Needed: the piece that joins a servo motor, a strain wave reducer and the cast hand of a robot, at the tool's roll axis. Zero is the reducer's rear face, plus into the reducer. The reducer has an 80 mm recess, 4.6 deep, and eight M5 screws on a 96 circle that run through to the hand; its generator's hub fills −2 to 24.5 on the motor's 14 mm shaft. That shaft has its shoulder 4 mm and its end 30 mm in front of the motor's face. The motor has an oil seal on its shaft, a 50×3 pilot, an 8 mm flange, four M5 holes on a 70 circle and corners reaching 79 across. The hand offers an 86 H7 recess, 3 deep. Torque peaks at 127 N m. Grease must stay in; 1,200 a year.

The generator's hub starts at −2 and the shaft's shoulder is 4 mm in front of the motor, so the motor's face belongs at −6. That sets the flange at 6 mm. The shaft then ends at 24, half a millimetre inside the hub, and an end screw can clamp it.

Three centrings follow: 79.96 mm into the reducer, a 50 mm bore for the motor, and a thin rim of 85.9 into the hand. The rim's inside is 81, to clear the motor's corners.

The motor's bore is 4.6 deep for a 3 mm pilot. The other 1.6 squeezes a 2 mm O-ring, which keeps grease from creeping out round the pilot; the motor's own oil seal keeps it out of the motor. The reducer's recess leaves the same 1.6 in front of its 3 mm pilot, for a second O-ring, 76×2. With the reducer's pilot, the metal at the motor's threads is 9 mm thick, enough for 8 mm of M5. These threads run through into the grease, so their screws are set with medium thread locker, which seals them too.

The eight long screws clamp the whole stack. They need 127 / (8 × 0.048 × 0.15) = 2.2 kN each for torque, little for 6061. It is turned from bar, drilled and painted outside.

The part in FreeCAD (millimetres):

```python
"""J6 motor flange."""

import math
import FreeCAD as App
import Part
from FreeCAD import Vector

LEAD = 0.5  # lead-in chamfer of seats and spigots
PLAY = 0.04  # off the diameter of a pilot or spigot
GLAND = 1.6
CLEARANCE = {5: 5.5}

# A servo motor with brake and encoder
M60_PILOT, M60_PILOT_HIGH, M60_CIRCLE = 50, 3, 70

# A reducer with its own output bearing
WAVE_OUTER, WAVE_PILOT, WAVE_PILOT_HIGH = 107, 80, 3  # a recess is its pilot
WAVE_CASE_SCREWS = (8, 96, 5)  # count, circle, size

CAP_THICK = 6
J6_SPIGOT = 86


def polar(radius, degrees):
    return radius * math.cos(math.radians(degrees)), radius * math.sin(math.radians(degrees))


def ring(count, circle, start=0):
    return [polar(circle / 2, start + 360 * k / count) for k in range(count)]


def case_spots(case_screws):
    count, circle, _ = case_screws
    return ring(count, circle, 180 / count)


def drill(d, mouth, floor, spots):
    return [Part.makeCylinder(d / 2, floor - mouth, Vector(x, y, mouth)) for x, y in spots]


def turned(profile):
    """Revolves a half section of (radius, height) about the z axis."""
    points = [Vector(r, 0, z) for r, z in profile]
    section = Part.Face(Part.makePolygon(points + points[:1]))
    return section.revolve(Vector(0, 0, 0), Vector(0, 0, 1), 360)


def steps(*rows):
    """One side of a turned section from (diameter, start, end) rows."""
    return [point for d, start, end in rows for point in ((d / 2, start), (d / 2, end))]


def broken(profile, *which, size=LEAD):
    """The section with chamfers at the corners of these numbers."""
    points = []
    for k, point in enumerate(profile):
        if k in which:
            for other in (profile[k - 1], profile[(k + 1) % len(profile)]):
                share = size / math.dist(point, other)
                points.append((point[0] + (other[0] - point[0]) * share, point[1] + (other[1] - point[1]) * share))
        else:
            points.append(point)
    return points


def bush(outside, inside):
    """A half section from rows of (diameter, start, end), low end first; its four end corners are chamfered."""
    outer, inner = steps(*outside), steps(*inside)[::-1]
    points = outer + inner
    return broken(points, 0, len(outer) - 1, len(outer), len(points) - 1)


J6_GLAND = M60_PILOT_HIGH + GLAND - CAP_THICK

section = bush([(J6_SPIGOT - 0.1, -CAP_THICK - 2.5, -CAP_THICK), (WAVE_OUTER, -CAP_THICK, 0), (WAVE_PILOT - PLAY, 0, WAVE_PILOT_HIGH)],
               [(81, -CAP_THICK - 2.5, -CAP_THICK), (M60_PILOT, -CAP_THICK, J6_GLAND), (M60_PILOT - 10, J6_GLAND, WAVE_PILOT_HIGH)])
piece = turned(section)

cuts = drill(CLEARANCE[5], -CAP_THICK, 1, case_spots(WAVE_CASE_SCREWS))  # M5 clearance
cuts += drill(5, -CAP_THICK, WAVE_PILOT_HIGH + 2, ring(4, M60_CIRCLE, 45))  # M5 threads

result = piece.cut(cuts)
Part.show(result)
```
